Lower half of a hand-driven worm gearbox on a water valve. Origin: stem axis at the mounting face; x along the worm, y backwards, z up, in mm.

- Valve flange: 55 recess, 3 deep; four 9 holes on a 70 circle at 45°, bolted from below.
- Wheel segment: 34 hub from z 2, 39 collar resting at z 14; teeth sweep radius 40.1, z 22 to 38.
- Worm axis: y -49.13, z 30. Its 26 mm thrust washers need walls 45.7 apart; 18 mm bushes are pressed in from both ends.
- M8 stop screws from behind: x ±23.5, z 26.
- Cover at z 43: M4 screws at (±27, -63.5) and (±32.5, 34); 5 mm dowels at (28.5, -37) and (-22.5, 34.5).
- Gears are lowered in from above.
- Worst loads: 6.7 kN worm thrust, 10.6 kN on one stop screw.
- IP65 outdoors, greased for life, 4,000 a year.

Die casting in A380 forms the drum, the worm's trough and the bosses in one piece, and 4,000 a year keeps a die in use. The drum's round wall and the front wall are 3.5 mm thick, with 2 degrees of draft. Fits are machined, and powder coat protects the rest.

The gears come in from above, so the thrust seats are milled from there too. They have two steps, 33 and 26 mm wide, which follow the round washers. Between washer edge and bush bore, 6.7 kN gives 6,700 / (π/4 × (26² - 18²)) = 24 MPa.

Each stop screw has 11 mm of thread in the back wall. A heave on the handwheel shears it with 10,600 / (π × 8 × 11) = 38 MPa. Pockets below these threads, and above one of them, hollow out the wall, since a thick block would turn porous.

The four M8 mounting holes are 17.5 mm deep and end blind in bosses 20.5 mm high. Grease cannot leave there, nor water enter. A spigot 2.5 mm high centres the housing and clears the recess floor by 0.5 mm.

CAD program (FreeCAD, mm):

```python
"""Gear housing."""

import FreeCAD as App
import Part
from FreeCAD import Vector
from math import asin, cos, pi, radians, sin, tan

F07_R = 35
F07_SPIGOT = 55
PLAY = 0.05
LEAD_IN = 1
LEAD_IN_R = LEAD_IN * tan(radians(30))
MODULE = 2
TEETH = 37
WORM_D = 24
LEAD_ANGLE = asin(MODULE / WORM_D)
LEAD = pi * MODULE / cos(LEAD_ANGLE)
PITCH_R = TEETH * LEAD / (2 * pi)
WORM_Y, WORM_Z = -(PITCH_R + WORM_D / 2), 30  # heights count from the gearbox's foot
WORM_L = 34
THRUST_T = 5.75
END_PLAY = 0.1
THRUST_X = WORM_L / 2 + THRUST_T + END_PLAY
JOURNAL_D = 34
CASE_R, CASE_BACK, SIDE_ANGLE, BACK_R, CASE_FRONT, FRONT_X, FRONT_R = 45, 41, 8, 6.5, -70, 33, 4
SEAM_Z, BELLY_Z, BELLY_R, RIB_AT, CASE_RIB_R = 43, 12, 10, (32.5, -30), 4.5
WALL, FLOOR, TROUGH_X, DIE_DRAFT, DIE_STOCK = 3.5, 4, 22, 2, 0.5
PARTING = SEAM_Z + DIE_STOCK
BEARING_Z, BEARING_R, MOUNT_Z, MOUNT_R, SPIGOT_H = 14, 21, 20.5, 8, 2.5
STOP_X = 23.5
STOP_Z = 26
STOP_WALL = 29
STOP_SEAT = 40
SPOT_D = 17
COVER_SCREWS = [(side * x, y) for x, y in ((27, -63.5), (32.5, 34)) for side in (1, -1)]
CORINGS = [  # pockets that keep the walls even: x, y, length, width, from z, to z
    *[(side * x, *rest) for x, *rest in ((25.8, 34.3, 19, 5.2, -1, 18.5), (32, 34, 4.5, 3.8, 18, 27)) for side in (1, -1)],
    (21.5, 34.5, 11, 5.2, PARTING, 33), (-27.5, -36.5, 4.2, 4, PARTING, 35)]
END_CORING_AT, END_CORING_L, END_CORING_W, END_CORING_Z, SLEEVE_BOSS_D = (27.5, -49.5), 29, 4, 26, 24  # under the end walls, round the bushes' bosses
DOWELS = [(28.5, -37), (-22.5, 34.5)]  # they carry the upper journal's load
DOWEL_D = 5
DOWEL_DEPTH = 7.5
DOWEL_PRESS = 0.02
MOUNTS = [(F07_R * cos(radians(a)), F07_R * sin(radians(a))) for a in range(45, 360, 90)]
THRUST_SEATS, THRUST_CORNER = [(33, 21), (26, 16.5)], 3.5  # milled from above in two steps: width and floor
SLEEVE_D = 18
SLEEVE_X1 = 31.5
CAP_SEAT_D = 21
X, Y, Z = Vector(1, 0, 0), Vector(0, 1, 0), Vector(0, 0, 1)


def rod(d, z0, z1):
    return Part.makeCylinder(d / 2, abs(z1 - z0), Vector(0, 0, min(z0, z1)))


def drilled(d, depth, mouth, way):
    """A blind hole from its mouth, with the point of a 140 degree drill."""
    hole = Part.makeCylinder(d / 2, depth, mouth, way)
    return hole.fuse(Part.makeCone(d / 2, 0, d / 2 * tan(radians(20)), mouth + way * depth, way))


def drafted(plan, z0, z1, angle):
    """A plan, given as a function of its inset, drawn from z0 to z1, narrowing by the angle."""
    start = plan(0).translated(Vector(0, 0, z0))
    end = plan(abs(z1 - z0) * tan(radians(angle))).translated(Vector(0, 0, z1))
    return Part.makeLoft([start, end], True, True)


def drafted_slot(length, width, z0, z1):
    """A slot along x, of the given overall size at z0."""
    def plan(inset):
        r, c = width / 2 - inset, (length - width) / 2
        return Part.Wire([
            Part.LineSegment(Vector(-c, -r, 0), Vector(c, -r, 0)).toShape(),
            Part.Arc(Vector(c, -r, 0), Vector(c + r, 0, 0), Vector(c, r, 0)).toShape(),
            Part.LineSegment(Vector(c, r, 0), Vector(-c, r, 0)).toShape(),
            Part.Arc(Vector(-c, r, 0), Vector(-c - r, 0, 0), Vector(-c, -r, 0)).toShape()])

    return drafted(plan, z0, z1, DIE_DRAFT)


def side_x(r, y):
    """Where the straight side of a drum of radius r is at y."""
    return (r - y * sin(radians(SIDE_ANGLE))) / cos(radians(SIDE_ANGLE))


def drum_plan(r, corners):
    """A drum's outline, closed at the back through the corners (x, y, radius) and their mirror images."""
    x, y = r * cos(radians(SIDE_ANGLE)), r * sin(radians(SIDE_ANGLE))
    right, left = Vector(x, y, 0), Vector(-x, y, 0)
    corners = corners + [(-x, y, radius) for x, y, radius in reversed(corners)]
    points = [right] + [Vector(x, y, 0) for x, y, radius in corners] + [left]
    edges = [Part.Arc(left, Vector(0, -r, 0), right).toShape()]
    start = right
    for i, (x, y, radius) in enumerate(corners, 1):
        back = (points[i - 1] - points[i]).normalize()
        ahead = (points[i + 1] - points[i]).normalize()
        middle = (back + ahead).normalize()
        half = back.getAngle(ahead) / 2
        end = points[i] + back * (radius / tan(half))
        edges.append(Part.LineSegment(start, end).toShape())
        start = points[i] + ahead * (radius / tan(half))
        edges.append(Part.Arc(end, points[i] + middle * (radius / sin(half) - radius), start).toShape())
    edges.append(Part.LineSegment(start, left).toShape())
    return Part.Wire(edges)


def case_plan(inset):
    """The gearbox's outline at the seam: the drum and its square back."""
    r, y = CASE_R - inset, CASE_BACK - inset
    return drum_plan(r, [(side_x(r, y), y, BACK_R - inset)])


def room_plan(inset):
    """The room's outline at the parting, with walls for the stop screws."""
    r, y = CASE_R - WALL - inset, CASE_BACK - WALL - inset
    wall_x, wall_y = STOP_X - 9 - inset, STOP_WALL - inset
    return drum_plan(r, [(side_x(r, wall_y), wall_y, 2 - inset), (wall_x, wall_y, 2 + inset), (wall_x, y, 2 - inset)])


def worm_box(inside):
    """The box round the worm with its rounded belly, or the trough in it."""
    half, front, bottom, corner = (TROUGH_X, CASE_FRONT + WALL, BELLY_Z + 3, 1.5) if inside else (FRONT_X, CASE_FRONT, BELLY_Z, FRONT_R)

    def plan(inset):
        x, y0, y1 = half - inset, front + inset, -inset
        return Part.makePolygon([Vector(-x, y0, 0), Vector(x, y0, 0), Vector(x, y1, 0), Vector(-x, y1, 0), Vector(-x, y0, 0)])

    box = drafted(plan, PARTING, bottom, DIE_DRAFT)
    belly = [e for e in box.Edges if e.CenterOfMass.z < bottom + 0.01 and e.CenterOfMass.y < front + 2]
    box = box.makeFillet(BELLY_R - inside, belly)
    corners = [e for e in box.Edges
               if abs(e.CenterOfMass.x) > half - 2 and e.CenterOfMass.y < -1 and e.CenterOfMass.z < SEAM_Z]
    return box.makeFillet(corner, corners)


def housing_room():
    """The room in the housing, as the die's core forms it."""
    room = drafted(room_plan, PARTING, FLOOR, DIE_DRAFT)
    room = room.cut(Part.makeCone(BEARING_R + 0.5, BEARING_R, BEARING_Z + DIE_STOCK))
    room = room.makeFillet(1, [e for e in room.Edges if e.CenterOfMass.z < FLOOR + 0.01])
    room = room.fuse(worm_box(WALL)).removeSplitter()
    # for a mounting bolt, run into the wall
    boss = drafted_slot(10 + 2 * MOUNT_R, 2 * MOUNT_R, 0, MOUNT_Z).translated(Vector(F07_R + 5, 0, 0))
    for angle in range(45, 360, 90):  # the front two stand whole in the trough, so that their threads stay blind
        room = room.cut(boss.rotated(Vector(0, 0, 0), Z, angle))
    return room


def along_worm(shape):
    """Lays a shape's z along the worm's axis, in the gearbox."""
    return shape.transformed(App.Placement(Vector(0, WORM_Y, WORM_Z), App.Rotation(Y, 90)).toMatrix())


def housing_casting():
    end_coring = drafted_slot(END_CORING_L, END_CORING_W, BELLY_Z - 1, END_CORING_Z)
    end_coring = end_coring.rotated(Vector(0, 0, 0), Z, 90).translated(Vector(*END_CORING_AT, 0))
    end_coring = end_coring.cut(along_worm(rod(SLEEVE_BOSS_D, 0, FRONT_X)))

    casting = drafted(case_plan, PARTING, -DIE_STOCK, DIE_DRAFT)
    casting = casting.fuse(worm_box(0)).removeSplitter()
    for side in (1, -1):
        rib = Part.makeCone(CASE_RIB_R - 1, CASE_RIB_R, SEAM_Z + 2 * DIE_STOCK, Vector(side * RIB_AT[0], RIB_AT[1], -DIE_STOCK))
        casting = casting.fuse(rib).removeSplitter()
    spigot = Part.makeCone(F07_SPIGOT / 2 + DIE_STOCK, F07_SPIGOT / 2 + 2 * DIE_STOCK, SPIGOT_H, Vector(0, 0, -SPIGOT_H))
    casting = casting.fuse(spigot).removeSplitter()
    casting = casting.cut(housing_room())
    for coring in (end_coring, end_coring.mirror(Vector(0, 0, 0), X)):
        casting = casting.cut(coring)
    for x, y, length, width, z0, z1 in CORINGS:
        casting = casting.cut(drafted_slot(length, width, z0, z1).translated(Vector(x, y, 0)))
    return casting.removeSplitter()


cuts = [rod(200, SEAM_Z, SEAM_Z + 1), rod(200, -SPIGOT_H, 0).cut(rod(F07_SPIGOT - 2 * PLAY, -SPIGOT_H, 0))]
cuts += [rod(JOURNAL_D, -SPIGOT_H, BEARING_Z), rod(2 * BEARING_R + 2, BEARING_Z, BEARING_Z + 1)]
# the chamfer at the mouth of the journal's bore
cuts.append(Part.makeCone(JOURNAL_D / 2 - LEAD_IN_R, JOURNAL_D / 2 + LEAD_IN_R, 2 * LEAD_IN, Vector(0, 0, BEARING_Z - 2 * LEAD_IN)))
cuts.append(along_worm(rod(SLEEVE_D, -CASE_R, CASE_R)))
cuts += [along_worm(rod(CAP_SEAT_D, side * SLEEVE_X1, side * CASE_R)) for side in (1, -1)]
for width, floor in THRUST_SEATS:
    seat = Part.makeBox(2 * THRUST_X, width, SEAM_Z - floor, Vector(-THRUST_X, WORM_Y - width / 2, floor))
    upright = [e for e in seat.Edges if abs(e.Vertexes[0].Z - e.Vertexes[1].Z) > 1]
    cuts.append(seat.makeFillet(THRUST_CORNER, upright))
cuts += [drilled(8, 17.5, Vector(x, y, 0), Z) for x, y in MOUNTS]
cuts += [drilled(4, 12, Vector(x, y, SEAM_Z), -Z) for x, y in COVER_SCREWS]
cuts += [drilled(DOWEL_D - DOWEL_PRESS, DOWEL_DEPTH, Vector(x, y, SEAM_Z), -Z) for x, y in DOWELS]
for x in (STOP_X, -STOP_X):
    cuts.append(Part.makeCylinder(SPOT_D / 2, 2, Vector(x, STOP_SEAT, STOP_Z), Y))
    cuts.append(Part.makeCylinder(4, STOP_SEAT - STOP_WALL + 2, Vector(x, STOP_WALL - 2, STOP_Z), Y))

housing = housing_casting()
for tool in cuts:
    housing = housing.cut(tool)

result = housing.removeSplitter()
Part.show(result)
```
